- Upper plate of a spring mechanism's frame; the lower one is 23 mm below. Datum: shaft axis, mm.
- Shaft, 14 across, turns in it at (0, 0).
- Four posts tie the plates together: (±23.85, -2.66) and (±28, -48). Shoulders are 8 across, ends 5.
- An anchor pin for the springs, end 5 across, turns in it at (0, -61).
- Springs: 570 N at the anchor and the same on the shaft, 16,000 strokes.
- A forced handle puts 1,100 N sideways on either of the first two posts.
- Housing walls at x ±34, y -74 and 30. Screw wells 12 across at (±27, -66.5) and (±27, 22.5).
- Dry cabinet; 30,000 a year.

All loads lie in the plane of the plate, so a flat stamping is enough: S355, 2 mm thick, zinc plated.

The highest bearing pressure is at a post when the handle is forced: 1,100 / (5 × 2) = 110 MPa, well below yield. The anchor hole sees 570 / (5 × 2) = 57 MPa.

The outline follows the holes and avoids the screw wells. Its upper edge stops at y 13, and the lower corners are cut off at a slant from (±33.5, -53) to (±8, -68). All corners have a 5 mm radius.

Post holes are 5.1 mm, close to the tails that are riveted over the plate. The shaft and anchor holes have 0.15 mm of play, since both turn.

The two lower post holes leave only about 2.8 mm to the side edge. The holes are therefore pierced first and the outline is blanked at a second station.

The part in CadQuery (millimetres):

```python
"""Top plate."""

import cadquery as cq
from math import acos, cos, degrees, radians, sin

RUN = 0.15
SIDES = (-1, 1)
CAM_SWING = 58  # to each side of dead centre; the cam takes the crank along only 12 degrees past that
CAM_R = 18
ANCHOR_R = 61
POST_R = 24
PLATE_T = 2
POST_D = 8
POST_TAIL = 5
ANCHOR_TAIL = 5
EAR_R = 7
POST_ANGLE = CAM_SWING + degrees(acos((CAM_R ** 2 + POST_R ** 2 - (EAR_R + POST_D / 2) ** 2) / (2 * CAM_R * POST_R)))  # where the cam's ear meets them
SHAFT_D = 14


def polar(r, angle):
    return r * sin(radians(angle)), -r * cos(radians(angle))


ANCHOR = polar(ANCHOR_R, 0)
POSTS = [polar(POST_R, i * POST_ANGLE) for i in SIDES] + [(i * 28, -48) for i in SIDES]  # the first two stop the cam and the handle


def both(*half):
    """Corners of the +x side, followed by their mirror images."""
    return [*half, *[(-x, y) for x, y in half[::-1]]]


plate = (
    cq.Workplane("XY")
    .polyline(both((8, -ANCHOR_R - 7), (33.5, -53), (31, 13)))
    .close()
    .extrude(PLATE_T)
    .edges("|Z")
    .fillet(5)
    .faces(">Z")
    .workplane(origin=(0, 0, PLATE_T))
    .hole(SHAFT_D + RUN)
    .pushPoints(POSTS)
    .hole(POST_TAIL + 0.1)
    .pushPoints([ANCHOR])
    .hole(ANCHOR_TAIL + RUN)
)

result = plate
```
